- Fixed stub axle for one wheel of a pool cleaner; one design serves all four corners.
- Datum: the wheel's axis, at the middle of the mounting seat. Outboard is positive.
- Frame: flat seat 8.5 mm below the axis, with two sockets 8.5 mm across and 2.8 deep, 12 mm to each side. An M5 screw passes down through each. A steel plate, 36 × 20 mm, lies 8.5 mm above the axis under the screws' heads.
- Two ball bearings, 15 mm bore with 0.6 mm chamfers, lie from 17.5 to 24.5 and from 34 to 41 mm. They need 0.4 mm of end play.
- An M8 screw enters the outer end by 17 mm and clamps a washer on it.
- At the front a guard grips the part from 11.9 to 16.9 mm, in an 18.92 mm bore with flats 16.8 apart. It must not turn.
- At the front a pinion, whose shaft runs in the frame, drives a gear ring in the wheel. Their centres may stray 0.3 mm either way.
- Load: 65 N upward at 36 mm.
- Wet, chlorinated, gritty. 60,000 a year.

Block and stub are one acetal moulding, so no joint between the two can work loose. The block is 36 × 22 × 17 mm. Two hollow dowels, 8.56 mm across, press lightly into the sockets and fix the wheel's position; the M5 screws pass through them.

The journal is 14.9 mm, a sliding fit in the bearings. It ends at 41.4 mm, so the clamped washer leaves 0.4 mm of play. At its root, 65 N × 18.5 mm on a 14.9 mm section with a 6.8 mm bore gives 3.9 MPa. A 0.6 mm fillet eases the corner.

The 19 mm collar has two flats for the guard. The mould parts through the stub's axis, so two shallow flats keep its seam off the bearings. Pockets core out block and collar, but stop short of the block's front wall, which carries the stub. A slide forms the bore, which is then tapped M8, 20 mm deep.

CAD program (FreeCAD, mm):

```python
"""Axle. Stub axle and its block in one."""

import math

import FreeCAD as App
import Part
from FreeCAD import Vector

DRAFT = 1.0
FINE_DRAFT = 0.6  # the M5 screws' holes
WHEEL_Y = 95
HUB_END = -4.5
BEARING_BORE = 15
BEARING_W = 7
BEARING_Z = (HUB_END, 12)
HUB_THREAD = 8
AXLE_END = BEARING_Z[1] + BEARING_W + 0.4
AXLE_BLOCK, AXLE_BLOCK_Y, AXLE_SCREW_X = (36, 22, 17), 73, 12
AXLE_COLLAR_D = 19
AXLE_FLATS = 16.8
DOWEL_D, DOWEL_L, DOWEL_PRESS, AXLE_HOLE_D = 8.5, 2.5, 0.06, 5.4  # a hollow dowel round each axle screw, a light press in the frame


def outline(length, width, radius, x, y, z):
    """A rectangle with round corners, centred on x, y."""
    dx, dy = length / 2 - radius, width / 2 - radius
    arcs = []
    for i, (sx, sy) in enumerate([(1, 1), (-1, 1), (-1, -1), (1, -1)]):
        centre = Vector(x + sx * dx, y + sy * dy, z)
        arcs.append(Part.makeCircle(radius, centre, Vector(0, 0, 1), 90 * i, 90 * (i + 1)))
    edges = []
    for i, arc in enumerate(arcs):
        following = arcs[(i + 1) % 4]
        edges += [arc, Part.makeLine(arc.Vertexes[-1].Point, following.Vertexes[0].Point)]
    return Part.Wire(edges)


def pads(z, length, width, radius, amount, spots=((0, 0),)):
    """Rounded blocks from level z, which narrow by the draft over the amount."""
    inset = abs(amount) * math.tan(math.radians(DRAFT))
    solids = []
    for x, y in spots:
        start = outline(length, width, radius, x, y, z)
        end = outline(length - 2 * inset, width - 2 * inset, radius - inset, x, y, z + amount)
        solids.append(Part.makeLoft([start, end], True, True))
    return solids


def both(x, y):
    return [(x, -y), (x, y)]


AXLE_SHOULDER = WHEEL_Y + HUB_END - AXLE_BLOCK_Y
AXLE_TIP = WHEEL_Y + AXLE_END - AXLE_BLOCK_Y
AXLE_TAP_DEPTH, AXLE_CORE_D = 20, 6.8
JOURNAL_D, JOURNAL_FILLET, FLASH_FLAT = BEARING_BORE - 0.1, 0.6, 0.15
COLLAR_POCKET, COLLAR_POCKET_AT = (2.4, 4.6), (6, 13.5)  # they core the collar out, and stop short of the block's wall, which carries the stub

length, width, height = AXLE_BLOCK
r, collar, screws = JOURNAL_D / 2, AXLE_COLLAR_D / 2, [(-AXLE_SCREW_X, 0), (AXLE_SCREW_X, 0)]

section = Part.makePolygon([
    Vector(r, AXLE_SHOULDER + JOURNAL_FILLET, 0),
    Vector(r, AXLE_TIP - 0.6, 0),
    Vector(r - 0.5, AXLE_TIP, 0),
    Vector(0, AXLE_TIP, 0),
    Vector(0, width / 2 - 2, 0),
    Vector(collar, width / 2 - 2, 0),
    Vector(collar, AXLE_SHOULDER - 0.3, 0),
    Vector(collar - 0.3, AXLE_SHOULDER, 0),
    Vector(r + JOURNAL_FILLET, AXLE_SHOULDER, 0),
])
middle = JOURNAL_FILLET * (1 - math.sqrt(0.5))
fillet = Part.Arc(
    Vector(r + JOURNAL_FILLET, AXLE_SHOULDER, 0),
    Vector(r + middle, AXLE_SHOULDER + middle, 0),
    Vector(r, AXLE_SHOULDER + JOURNAL_FILLET, 0),
).toShape()
stub = Part.Face(Part.Wire(section.Edges + [fillet])).revolve(Vector(0, 0, 0), Vector(0, 1, 0), 360)

# Two flats on the collar keep the sand guard from turning; two on the journal keep the mould's seam off the bearings
stub = stub.common(Part.makeBox(length, 3 * AXLE_TIP, AXLE_FLATS, Vector(-length / 2, -1.5 * AXLE_TIP, -AXLE_FLATS / 2)))
for way in (-1, 1):
    corner = Vector(way * (r - FLASH_FLAT + 1) - 1, AXLE_SHOULDER + JOURNAL_FILLET + 0.2, -3)
    stub = stub.cut(Part.makeBox(2, AXLE_TIP, 6, corner))

solids = []
for way in (1, -1):
    solids += pads(0, length, width, 3, way * height / 2)

# The dowels sit in the frame's sockets: they set the gears' centres and the toe, and take the wheel's knocks
dowel_end = -height / 2 - DOWEL_L
for x, y in screws:
    dowel = Part.makeCylinder((DOWEL_D + DOWEL_PRESS) / 2, DOWEL_L, Vector(x, y, dowel_end))
    solids.append(dowel.makeChamfer(0.4, [e for e in dowel.Edges if e.CenterOfMass.z < dowel_end + 0.01]))
axle = stub.multiFuse(solids).removeSplitter()

cuts = []
for way in (1, -1):
    top = way * height / 2
    cuts += pads(top, 12, width - 5, 1.5, -way * (height / 2 - 1.5), [(0, -0.2)])
    depth = height / 2 + DOWEL_L
    for x, y in screws:
        cuts.append(Part.makeCone(
            AXLE_HOLE_D / 2,
            AXLE_HOLE_D / 2 + depth * math.tan(math.radians(FINE_DRAFT)),
            depth,
            Vector(x, y, 0),
            Vector(0, 0, way),
        ))
    cuts += pads(top, 7, 3.2, 1, -way * (height / 2 - 1.5), [*both(-AXLE_SCREW_X, 6.8), *both(AXLE_SCREW_X, 6.8)])
    cuts += pads(top, *COLLAR_POCKET, 1, -way * (height / 2 - 1), [(side * COLLAR_POCKET_AT[0], COLLAR_POCKET_AT[1]) for side in (-1, 1)])
axle = axle.cut(cuts)

tip = Vector(0, AXLE_TIP, 0)
axle = axle.cut(Part.makeCylinder(AXLE_CORE_D / 2, AXLE_TIP - width / 2, tip, Vector(0, -1, 0)))
axle = axle.cut(Part.makeCylinder(HUB_THREAD / 2, AXLE_TAP_DEPTH, tip, Vector(0, -1, 0)))

result = axle
Part.show(result)
```
